Lower body of a diaphragm fuel pump: it joins the pumping chamber, two check valves, the filter and the sediment bowl. Datum: pump axis, z = 0 at the diaphragm face, angles from the engine side.

- Diaphragm: 75 mm rim, 54.6 mm free bore; six M4 screws on a 66 mm circle, one at 0°.
- Valves: two 16.8 × 0.8 mm seats, 18 mm apart, on 13 × 1.5 mm O-rings; one opens up, one down. A plate holds them with two M4 screws 19 mm apart.
- Filter: 34 mm across, 27 long; its rubber cap has an 11.6 mm bore.
- Bowl: rim 54.4 mm outside, wall 45.6 inside; gasket 54 × 44.2 × 4 mm, squeezed to 3.4.
- Bail: 3.2 mm wire hooks at 0° and 180°, z = -28, sharing 600 N.
- R 1/8 nipples: inlet at 270°, outlet at 206°.
- Petrol at 30 kPa, -20 to +100 °C.
- Yearly need: 20,000.

Chamber, valve wells, filter seat and ports all meet in this piece, so I cast it whole in aluminium A380. Four side slides form the skin, and the sealing faces, pockets and threads are machined.

The valves sit on a deck 11 mm below the diaphragm face. Each pocket is 17 mm across; its groove leaves 1.15 mm for the O-ring under the seat, a 23% squeeze.

The filter grips a 12 mm spigot on the axis. Its bore opens into the inlet valve's well, so all fuel must pass the paper. The inlet port turns down through a channel into the bowl. The outlet is drilled 35 mm deep to reach its own well.

A 45 mm lip stretches the gasket slightly, so it stays up when the bowl comes off, and centres the bowl with 0.3 mm clearance. The bail's holes are 3.4 mm, blind and 6 mm deep. A blind boss, a stub and two low bumps are also cast on.

The model, in FreeCAD:

```python
"""Valve body."""

import math
import FreeCAD as App
import Part
from FreeCAD import Vector

FLANGE_R, CLAMP_R = 37.5, 27.3
SCREWS = 6
SCREW_CIRCLE_R = 33
M4 = 4
M4_CORE = 3.3
M4_CLEAR = 4.5
PAD_Z, DRUM_R, WALL_R, RING_R, RING_TOP, RING_Z = -4.5, 27, 22, 30, -29, -35
RECESS_R, GASKET_Z = 27.5, -31.5
INLET_A, INLET_Z, INLET_FACE, INLET_BOSS_R = 270, -22.5, 34, 9
OUTLET_A, OUTLET_Z, OUTLET_FACE, OUTLET_BOSS_R = 206, -19.7, 48.5, 9.7
STUB_A, STUB_Z, STUB_FACE, STUB_R = 330, -23, 34, 6
SPARE_AT, SPARE_R, SPARE_D, SPARE_DEPTH = 38, 9, 9.4, 5
BUMPS, BUMP_AT, BUMP_R, BUMP_Z = (235, 313), 17, 7.5, -14.5
PORT_D = 9.73
PORT_CORE = 8.7
PORT_TAP = 9
PORT_MOUTH = 10.7
INLET_DRILL, OUTLET_DRILL = 17, 35
HOOK_Z, HOOK_HOLE, HOOK_DEPTH = -28, 3.4, 6
DECK_Z, DECK_R, WELL_R = -11, 19.3, 5.7
INLET_VALVE = -7.3
OUTLET_VALVE = 10.7
DECK_SCREW_Y = 9.5
DECK_TAP = 8
SPIGOT_R, SPIGOT_TIP_R, SPIGOT_BORE_R, SPIGOT_Z, LIP_R = 6, 4.9, 3.7, -42, 22.5
POCKET_D = 17
POCKET_DEPTH = 0.9
GROOVE_DEPTH = 1.95
ORING_ID = 13
HOOK_FACE = RING_R + 0.2
VALVES_MID = (INLET_VALVE + OUTLET_VALVE) / 2


def outline(*corners):
    """A polygon; a third number rounds that corner."""
    points = [Vector(c[0], c[1], 0) for c in corners]
    bends = []
    for i, corner in enumerate(corners):
        point = points[i]
        if len(corner) == 2:
            bends.append((point, None, point))
            continue
        radius = corner[2]
        back = (points[i - 1] - point).normalize()
        ahead = (points[(i + 1) % len(points)] - point).normalize()
        half = back.getAngle(ahead) / 2
        reach = radius / math.tan(half)
        middle = point + (back + ahead).normalize() * (radius / math.sin(half) - radius)
        bends.append((point + back * reach, middle, point + ahead * reach))
    edges = []
    for (start, middle, end), following in zip(bends, bends[1:] + bends[:1]):
        if middle is not None:
            edges.append(Part.Arc(start, middle, end).toShape())
        edges.append(Part.LineSegment(end, following[0]).toShape())
    return Part.Face(Part.Wire(edges))


def rounded_rectangle(length, width, radius):
    """A rectangle about the origin with four round corners."""
    x, y = length / 2, width / 2
    return outline((x, y, radius), (-x, y, radius), (-x, -y, radius), (x, -y, radius))


def slot_wire(start, end, width, z):
    """A slot along x; start and end are the centres of its round ends."""
    r = width / 2
    return Part.Wire([
        Part.LineSegment(Vector(start, r, z), Vector(end, r, z)).toShape(),
        Part.Arc(Vector(end, r, z), Vector(end + r, 0, z), Vector(end, -r, z)).toShape(),
        Part.LineSegment(Vector(end, -r, z), Vector(start, -r, z)).toShape(),
        Part.Arc(Vector(start, -r, z), Vector(start - r, 0, z), Vector(start, r, z)).toShape(),
    ])


def round_body(*corners, angle=360):
    """The solid that a half section (r, z) sweeps about z."""
    section = outline(*corners).rotated(Vector(0, 0, 0), Vector(1, 0, 0), 90)
    return section.revolve(Vector(0, 0, 0), Vector(0, 0, 1), angle)


def moved(shape, place):
    """A copy of the shape, carried to a place."""
    shape = shape.copy()
    shape.Placement = place * shape.Placement
    return shape


def shift(x, y=0, z=0):
    """A move without a turn"""
    return App.Placement(Vector(x, y, z), App.Rotation())


def about_z(angle):
    """A turn about the pump's axis."""
    return App.Placement(Vector(0, 0, 0), App.Rotation(Vector(0, 0, 1), angle))


def radial(angle, z, r=0):
    """A place whose z points away from the pump's axis."""
    return about_z(angle) * App.Placement(Vector(r, 0, z), App.Rotation(Vector(0, 1, 0), 90))


def drilled(d, depth):
    """The room that a twist drill leaves below z = 0."""
    return round_body((0, 0), (d / 2, 0), (d / 2, -depth), (0, -depth - 0.3 * d))


def tapped(d, core, thread, depth, mouth):
    """A blind tapped hole below z = 0, with a countersink."""
    return round_body((0, 0), (mouth / 2, 0), (d / 2, (d - mouth) / 2), (d / 2, -thread), (core / 2, -thread), (core / 2, -depth), (0, -depth - 0.3 * core))


SCREW_PLACES = [about_z(360 / SCREWS * i) * shift(SCREW_CIRCLE_R) for i in range(SCREWS)]
DECK = about_z(OUTLET_A) * shift(0, 0, DECK_Z)
VALVE_PLACES = [DECK * shift(at) for at in (INLET_VALVE, OUTLET_VALVE)]
DECK_SCREW_PLACES = [DECK * shift(VALVES_MID, side * DECK_SCREW_Y) for side in (-1, 1)]
INLET, OUTLET = radial(INLET_A, INLET_Z, INLET_FACE), radial(OUTLET_A, OUTLET_Z, OUTLET_FACE)
HOOK_PLACES = [radial(angle, HOOK_Z, HOOK_FACE) for angle in (0, 180)]


def boss(face, radius):
    """A tapered boss that runs from inside the wall to its face."""
    return round_body((0, 17), (radius + 0.02 * (face - 17), 17), (radius, face, 1), (0, face))


def body_outside():
    """The valve body's skin, drafted for four side slides."""
    # flange, drum, wall and bowl ring
    skin = round_body(
        (0, 0), (FLANGE_R, 0), (FLANGE_R, -3.6, 1.2), (DRUM_R, -4.7, 1), (DRUM_R, -8.4, 2), (WALL_R, -9.3, 1),
        (WALL_R, RING_TOP + 0.8, 1), (RING_R, RING_TOP, 0.8), (RING_R, RING_Z), (0, RING_Z))
    # screw pads
    pad = outline((-8, -11.2), (6.7, 0, 4), (-8, 11.2)).extrude(Vector(0, 0, 2.5))
    for place in SCREW_PLACES:
        skin = skin.fuse(moved(pad, place * shift(0, 0, PAD_Z)))
    # port bosses, stub, bail pads and the two low bumps
    for angle, z, face, radius in ((INLET_A, INLET_Z, INLET_FACE, INLET_BOSS_R), (OUTLET_A, OUTLET_Z, OUTLET_FACE, OUTLET_BOSS_R),
                                   (STUB_A, STUB_Z, STUB_FACE, STUB_R)):
        skin = skin.fuse(moved(boss(face, radius), radial(angle, z)))
    dimple = round_body((0, 0), (STUB_R - 2, 0), (STUB_R - 3, -0.4), (0, -0.4))
    skin = skin.cut(moved(dimple, radial(STUB_A, STUB_Z, STUB_FACE)))
    sections = [rounded_rectangle(high, wide, 2).translated(Vector(0, 0, depth)).OuterWire
                for depth, wide, high in ((0, 7, 6.2), (-10, 18, 7.4))]
    bail_pad = Part.makeLoft(sections, True)
    for place in HOOK_PLACES:
        skin = skin.fuse(moved(bail_pad, place))
    bump = round_body((0, -0.6), (BUMP_R, 0, 0.8), (BUMP_R, 7), (0, 7))
    for angle in BUMPS:
        skin = skin.fuse(moved(bump, about_z(angle) * shift(BUMP_AT, 0, BUMP_Z)))
    # spare boss under the outlet, its rib, and the web up to the flange
    spare = outline((20, -SPARE_R - 0.3), (SPARE_AT + SPARE_R, 0.2 - SPARE_R, SPARE_R - 0.3), (SPARE_AT + SPARE_R, SPARE_R - 0.2, SPARE_R - 0.3),
                    (20, SPARE_R + 0.3))
    rib = outline((44, -1.5), (OUTLET_FACE - 0.3, -1, 0.8), (OUTLET_FACE - 0.3, 1, 0.8), (44, 1.5))
    foot = about_z(OUTLET_A) * shift(0, 0, RING_Z)
    for face in (spare, rib):
        skin = skin.fuse(moved(face.extrude(Vector(0, 0, OUTLET_Z - RING_Z - 1)), foot))
    sections = [outline((20, -4.2), (reach, -3.6, 1), (reach, 3.6, 1), (20, 4.2)).translated(Vector(0, 0, z)).OuterWire
                for z, reach in ((OUTLET_Z + 7, 42), (-2.5, FLANGE_R - 1))]
    return skin.fuse(moved(Part.makeLoft(sections, True), about_z(OUTLET_A)))


def pump_room():
    """The pumping chamber and the wells under the two valves"""
    room = round_body(
        (0, 1), (30, 1), (30, 0), (CLAMP_R, 0, 2), (24.5, -4.3, 2), (DECK_R + 0.4, -6.3, 1.5), (DECK_R, DECK_Z), (0, DECK_Z))
    for place, depth in zip(VALVE_PLACES, (18, 14.5)):
        well = round_body((0, 1), (WELL_R, 1), (WELL_R, -2), (WELL_R - 0.04 * depth, -depth, 1.5), (0, -depth))
        room = room.fuse(moved(well, place))
    return room


def bowl_room():
    """The gasket's recess and the gallery round the wells, with the filter's spigot"""
    ceiling = DECK_Z - 4
    room = round_body(
        (0, ceiling), (WALL_R - 3.2, ceiling, 1), (WALL_R - 2.4, GASKET_Z), (RECESS_R, GASKET_Z, 0.5), (RECESS_R + 0.1, RING_Z),
        (RECESS_R + 0.1, RING_Z - 1), (0, RING_Z - 1))
    for start, end, turn, width, floor in ((INLET_VALVE, 0, 0, 17.4, -32), (0, 24, 0, 17.2, -28.5), (-DECK_SCREW_Y, DECK_SCREW_Y, 90, 9, -24)):
        height = DECK_Z - 3 - floor
        tip = width - 2 * height * math.tan(math.radians(2))
        island = Part.makeLoft([slot_wire(start, end, width, 0), slot_wire(start, end, tip, -height)], True)
        room = room.cut(moved(island, DECK * shift(VALVES_MID if turn else 0, 0, -3) * about_z(turn)))
    room = room.cut(round_body((0, -20), (SPIGOT_R + 1.9, -20), (SPIGOT_R + 1.5, RING_Z), (SPIGOT_R, RING_Z), (SPIGOT_R, RING_Z - 2), (0, RING_Z - 2)))
    roots = [edge for face in room.Faces if abs(face.CenterOfMass.z - ceiling) < 1e-5 for edge in face.Edges
             if not isinstance(edge.Curve, Part.Circle) or edge.Curve.Radius < 17]
    return room.makeFillet(0.5, roots)


def spigots():
    """The filter's coned spigot, and the lip that centres gasket and bowl"""
    return [round_body((0, RING_Z), (SPIGOT_R, RING_Z), (SPIGOT_R, RING_Z - 2.5), (SPIGOT_TIP_R, SPIGOT_Z, 0.6), (0, SPIGOT_Z)),
            round_body((WALL_R - 2.4, GASKET_Z), (LIP_R + 0.8, GASKET_Z + 0.5), (LIP_R + 0.8, GASKET_Z), (LIP_R, GASKET_Z, 0.5),
                       (LIP_R - 0.45, SPIGOT_Z, 0.8), (WALL_R - 1.9, SPIGOT_Z, 0.5))]


def spigot_bore():
    return round_body((0, -22), (SPIGOT_BORE_R - 0.6, -22, 0.8), (SPIGOT_BORE_R, SPIGOT_Z), (0, SPIGOT_Z))


def pockets_from_below():
    """The spare boss's blind hole and coring slot, and the inlet's channel."""
    hole = round_body((0, 0), (SPARE_D / 2, 0), (SPARE_D / 2 - 0.4, SPARE_DEPTH, 0.8), (0, SPARE_DEPTH))
    pockets = moved(hole, about_z(OUTLET_A) * shift(SPARE_AT, 0, RING_Z))
    # a slot beside the gasket keeps the spare boss sound
    middle, root = RECESS_R + 0.5, 1.4
    tip = root - 7 * math.tan(math.radians(3))
    slot = round_body((middle - root, 0), (middle + root, 0), (middle + tip, 7), (middle - tip, 7), angle=18)
    pockets = pockets.fuse(moved(slot, about_z(OUTLET_A - 9) * shift(0, 0, RING_Z)))
    slot_end = Part.makeCone(root, tip, 7, Vector(0, 0, 0), Vector(0, 0, 1), 180)
    for angle, turn in ((OUTLET_A - 9, 180), (OUTLET_A + 9, 0)):
        pockets = pockets.fuse(moved(slot_end, about_z(angle) * shift(middle, 0, RING_Z) * about_z(turn)))
    # the channel down from the inlet
    height = INLET_Z + 6 - SPIGOT_Z
    draft = height * math.tan(math.radians(1.5))
    mouth = rounded_rectangle(7, 12, 2)
    end = rounded_rectangle(7 - 2 * draft, 12 - 2 * draft, 2 - draft).translated(Vector(0, 0, height))
    channel = Part.makeLoft([mouth.OuterWire, end.OuterWire], True, True)
    return pockets.fuse(moved(channel, about_z(INLET_A) * shift(WALL_R - 2, 0, SPIGOT_Z)))


def stub_pocket():
    """Cores the stub through its flank, from the engine side"""
    position = radial(STUB_A, STUB_Z, STUB_FACE - 7.5).Base
    pocket = round_body((0, -0.5), (2.6, -0.5, 1.5), (3.2, 11), (0, 11))
    return moved(pocket, shift(position.x, position.y, position.z) * radial(OUTLET_A + 180, 0))


def make_valve_body():
    body = body_outside().cut(pump_room()).cut(bowl_room()).cut(stub_pocket())
    for spigot in spigots():
        body = body.fuse(spigot)
    body = body.cut(spigot_bore()).cut(pockets_from_below())
    pocket = round_body((0, 0), (POCKET_D / 2, 0), (POCKET_D / 2, -GROOVE_DEPTH), (ORING_ID / 2, -GROOVE_DEPTH), (ORING_ID / 2, -POCKET_DEPTH),
                        (0, -POCKET_DEPTH))
    for place in VALVE_PLACES:
        body = body.cut(moved(pocket, place))
    deck_screw = tapped(M4, M4_CORE, DECK_TAP, DECK_TAP + 2, M4 + 0.6)
    for place in DECK_SCREW_PLACES:
        body = body.cut(moved(deck_screw, place))
    screw_hole = Part.makeCylinder(M4_CLEAR / 2, 6, Vector(0, 0, -6))
    for place in SCREW_PLACES:
        body = body.cut(moved(screw_hole, place))
    for port, depth in ((INLET, INLET_DRILL), (OUTLET, OUTLET_DRILL)):
        body = body.cut(moved(tapped(PORT_D, PORT_CORE, PORT_TAP, depth, PORT_MOUTH), port))
    hook_mouth = round_body((0, 0), (HOOK_HOLE / 2 + 0.4, 0), (HOOK_HOLE / 2, -0.4), (0, -0.4))
    for place in HOOK_PLACES:
        body = body.cut(moved(drilled(HOOK_HOLE, HOOK_DEPTH), place)).cut(moved(hook_mouth, place))
    return body.removeSplitter()


result = make_valve_body()
Part.show(result)
```
